Needed 240 times a year, this part joins a bought wheel to the driven 20 mm axle of a skid-steered greenhouse cart. Measured outward from the outer face of the axle's last bearing, whose inner ring is about 28 mm across and must be the only thing touched there, the wheel's 6 mm disc seats at 18 mm, with a 40 mm centre hole and four M6 screws on a 58 mm circle; the axle ends at 23.5 mm, where an M8 screw and a 24 mm washer clamp everything together, and a 6 x 6 x 18 mm round-ended key carries the torque. The drive peaks at 50 N m, each wheel carries 360 N, and in a turn on the spot the tyre drags sideways with 285 N at 125 mm from the axis, on wet floors.

The key decides the material. At 50 N m it presses with 50 / 0.010 = 5000 N on about 2.5 x 12 mm of keyway wall, or 167 MPa, and the load reverses at every turn. C45 steel yields at about twice that; 6061 aluminium has less in hand, and its softer wall would wear sooner. Zinc plating protects it.

All faces are round, so it is turned from bar, and the keyway is broached right through. A 27 mm nose, 2 mm long, bears on the bearing's inner ring alone. Behind it a 36 mm neck leaves 5 mm of wall over the keyway. In the nose itself a closed keyway would leave a skin of only 0.7 mm, and 0.35 mm at its corners, which the broach would bulge or tear. So the nose is milled open there before broaching, 6 mm wide and over its full 2 mm of length; about nine tenths of its face still bear on the ring.

The flange is 76 mm across and 8 mm thick, which gives the M6 screws 8 mm of thread. A 39.94 mm pilot centres the wheel. It stands out to 24 mm, half a millimetre past the axle, so the washer clamps the hub and not the axle's end.

CAD program (CadQuery, mm):

```python
"""Hub. z runs outward along the axle; the outer face of the axle's last bearing is at z = 60."""

import cadquery as cq

AXLE_D = 20
HUB_Z = 60
HUB_FACE = 78
HUB_END = 84
HUB_D = 76
HUB_PILOT = 40
WHEEL_PCD = 58

FLANGE = 8
LEAD_IN = 0.4

bore = AXLE_D / 2 + 0.02
rim = HUB_D / 2
pilot = HUB_PILOT / 2 - 0.03

# turned section in (r, z), with its lead-in chamfers
hub = (
    cq.Workplane("XZ")
    .polyline([
        (bore, HUB_Z + LEAD_IN),
        (bore + LEAD_IN, HUB_Z),
        (13.5, HUB_Z),
        (13.5, HUB_Z + 2),
        (18, HUB_Z + 2),
        (18, HUB_FACE - FLANGE),
        (rim - LEAD_IN, HUB_FACE - FLANGE),
        (rim, HUB_FACE - FLANGE + LEAD_IN),
        (rim, HUB_FACE - LEAD_IN),
        (rim - LEAD_IN, HUB_FACE),
        (pilot, HUB_FACE),
        (pilot, HUB_END - LEAD_IN),
        (pilot - LEAD_IN, HUB_END),
        (bore, HUB_END),
    ])
    .close()
    .revolve(360, (0, 0, 0), (0, 1, 0))
)

keyway = cq.Workplane("XY", origin=(0, 0, HUB_Z)).box(
    AXLE_D / 2 + 2.8, 6, HUB_END - HUB_Z, centered=(False, True, False)
)
# the nose is milled open over the keyway before broaching: its skin would tear
nose_slot = cq.Workplane("XY", origin=(0, 0, HUB_Z)).box(
    14, 6, 2, centered=(False, True, False)
)
hub = hub.cut(keyway).cut(nose_slot)

# M6 wheel screws. Threads are plain, at their major diameter.
result = (
    hub.copyWorkplane(cq.Workplane("XY", origin=(0, 0, HUB_FACE)))
    .polarArray(WHEEL_PCD / 2, 45, 360, 4)
    .hole(6, FLANGE)
)
```
